- The removable back cover of a robot's chest. Behind it, valves and a circuit board give off some 10 W.
- Datum: the vertical turning axis and the height of the bow axis.
- Frame: flat face 84 mm behind, M4 threads 75 mm left and right, at 120 and 180 mm up.
- Front cover meets it in the plane of the turning axis.
- Shoulder covers lie against it 165 mm left and right. A 76 mm ring passes through each side, centred 12 mm ahead and 197 mm up.
- Neck: a sleeve of 100 mm diameter, from 288 mm up, nods 10° about a point 295 mm up.
- Waist: the cover bows by 10° with the chest and dips into a fixed opening of 81 mm radius, whose rim is 18 mm up.
- It may reach 130 mm behind the axis.
- Indoor use, painted; six a year.

The cover must come off for service and carries nothing. At six a year it is printed in PA12 powder, 3 mm thick, and painted.

Four M4 screws go straight in from behind. The frame lies more than 20 mm inside the skin, so 12 mm bosses reach in to it, with 8.5 mm wells that hide the heads. With the screws out, the cover is first drawn back 4 mm, within the 6 mm gap round its skirt: the skirt is 72 mm in radius inside, and the actuator that bows the chest reaches 74 mm behind the axis just above it. Then the cover is lifted 25 mm, as its skirt stands 20 mm deep in the waist opening, and drawn off. The cut-outs for the shoulder rings leave room for that.

The waist is a skirt of 75 mm radius that ends 2 mm below the bow axis. Near that axis a bow hardly moves it sideways: 18 mm × sin 10° = 3 mm at the rim, inside a gap of 6 mm. The neck collar uses the same idea. It is 54 mm in radius inside and ends 5 mm above the nod point, so 4 mm round the sleeve is enough.

Each side wall is cut away up to 50 mm behind the axis for the shoulder ring. The cover slides in between shoulder covers that are 330 mm apart. A width of 330 mm would leave nothing for paint, or for the ±0.3% of the print, which is ±1 mm here. So the cover is 328 mm wide: each side wall stands 1 mm further in, still 3 mm thick, and the widest print leaves 0.5 mm a side for paint. The front cover's designer is asked for the same 1 mm a side, so that the two stay flush where they meet. Five slots of 90 × 4 mm in the back let the heat out.

The part in CadQuery (millimetres):

```python
"""Chest back. The turning axis is z, and x points behind; z = 0 lies 1290 below the bow axis."""

from math import copysign, sin, tan
import cadquery as cq

Z = cq.Vector(0, 0, 1)
LEFT, RIGHT = -1, 1
SIDES = (LEFT, RIGHT)
WALL = 3
CLEAR = {2: 2.4, 3: 3.4, 4: 4.5, 5: 5.5, 6: 6.6, 8: 9, 10: 11, 12: 13}
BOW_H = 1290
FRAME_X = 80
CARRIER_T = 4
BACK_SCREWS = ((75, 1410), (75, 1470))
WAIST_R, CHEST_FOOT, COLLAR_R, COLLAR_TOP, CHEST_Y = 75, 1333, 57, 1590, 164  # each side stands 1 clear of its shoulder cover, for print and paint
CHEST_BAND = (142, 1362, 2.5)  # y and height where it begins; how far the band stands out
CHEST_ROWS = [(0, [(-124, CHEST_FOOT, 14), (-147, 1432, 16), (-106, 1503, 70), (-45, 1532, 70), (72, 1536, 45), (110, 1490, 60), (110, 1400, 80), (90, CHEST_FOOT, 14)]),
              (120, [(-114, CHEST_FOOT, 14), (-137, 1432, 16), (-99, 1505, 70), (-42, 1537, 70), (70, 1540, 45), (107, 1490, 60), (107, 1400, 80), (88, CHEST_FOOT, 14)]),
              (CHEST_Y, [(-88, 1336, 24), (-114, 1432, 40), (-88, 1508, 60), (-38, 1543, 60), (66, 1543, 45), (102, 1490, 60), (102, 1400, 80), (84, 1336, 24)])]


def outline(work, points):
    """A closed wire on a workplane, through corners (a, b) or (a, b, radius)."""
    for k, p in enumerate(points):
        a, b, c = (cq.Vector(q[0], q[1]) for q in (points[k - 1], p, points[(k + 1) % len(points)]))
        u, v, r = (a - b).normalized(), (c - b).normalized(), p[2] if len(p) > 2 else 0
        half = u.getAngle(v) / 2
        start = b + u * (r / tan(half))
        work = work.lineTo(start.x, start.y) if k else work.moveTo(start.x, start.y)
        if r:
            work = work.threePointArc(b + (u + v).normalized() * (r / sin(half) - r), b + v * (r / tan(half)))
    return work.close()


def chest_body(wall=0):
    """Ruled between side profiles, so that the panels meet in creases."""
    rows = [(-y, q) for y, q in CHEST_ROWS[:0:-1]] + CHEST_ROWS
    wires = []
    for y, points in rows:
        ways = [(cq.Vector(b[0] - a[0], b[1] - a[1]).normalized(), cq.Vector(c[0] - b[0], c[1] - b[1]).normalized()) for a, b, c in zip([points[-1], *points], points, [*points[1:], points[0]])]
        moves = [(u + v).cross(Z) * (wall / (1 + u.dot(v))) for u, v in ways]
        inset = [(q[0] + m.x, q[1] + m.y, q[2] - wall) for q, m in zip(points, moves)]
        work = cq.Workplane("XZ").workplane(offset=-y + copysign(wall, y) * (abs(y) == CHEST_Y))
        wires.append(outline(work, inset[::-1]).val())
    return cq.Workplane(obj=cq.Solid.makeLoft(wires, True))


def turned(points):
    """The outline turned about z."""
    return outline(cq.Workplane("XZ"), points).revolve(360, (0, 0, 0), (0, 1, 0))


def collar(wall=0):
    return turned([(0, 1500), (84 - wall, 1500), (67 - wall, 1530, 30), (COLLAR_R - wall, COLLAR_TOP + wall), (0, COLLAR_TOP + wall)])


def chest():
    band_y, band_z, proud = CHEST_BAND
    waist = turned([(0, BOW_H - 2), (WAIST_R, BOW_H - 2), (WAIST_R, CHEST_FOOT - 4, 10), (WAIST_R + 8, CHEST_FOOT + 2.5), (0, CHEST_FOOT + 2.5)])
    bands = (
        cq.Workplane()
        .pushPoints([(0, s * (band_y + CHEST_Y - 1) / 2, (band_z + 1600) / 2) for s in SIDES])
        .box(400, CHEST_Y - 1 - band_y, 1600 - band_z)
        .intersect(chest_body(-proud))
    )
    waist_bore = cq.Workplane(origin=(0, 0, BOW_H - 5)).circle(WAIST_R - WALL).extrude(CHEST_FOOT + 10 - (BOW_H - 5))
    side_openings = (
        cq.Workplane()
        .pushPoints([(-6, s * (CHEST_Y - 1.25), 1472.5) for s in SIDES])
        .box(112, 4.5, 115)
        .edges("|Y")
        .fillet(20)
    )
    return (
        chest_body()
        .union(collar())
        .union(waist)
        .union(bands)
        .cut(chest_body(WALL))
        .cut(collar(WALL))
        .cut(waist_bore)
        .cut(side_openings)
    )


def screw_rods(start, end, d):
    """Cylinders along x on the back screws' axes."""
    places = [(s * y, z) for s in SIDES for y, z in BACK_SCREWS]
    return cq.Workplane("YZ", origin=(start, 0, 0)).pushPoints(places).circle(d / 2).extrude(end - start)


back_half = cq.Workplane(origin=(0.2, 0, 1200)).box(199.8, 400, 500, centered=(False, True, False))

# Bosses from the shell's wall to the faces that it is screwed to, each with a well for the head
size, reach, floor = 4, 45, 3
seat = FRAME_X + CARRIER_T + 3
bosses = screw_rods(seat - floor, seat + reach, 2 * size + 4).intersect(chest_body(1.5))

vents = (
    cq.Workplane("YZ", origin=(90, 0, 1442))
    .rarray(1, 10, 1, 5)
    .rect(90, 4)
    .extrude(40)
    .edges("|X")
    .fillet(1.9)
)

result = (
    chest()
    .intersect(back_half)
    .union(bosses)
    .cut(screw_rods(seat, seat + reach + 20, 2 * size + 0.5))
    .cut(screw_rods(seat - floor - 1, seat + 1, CLEAR[size]))
    .cut(vents)
)
```
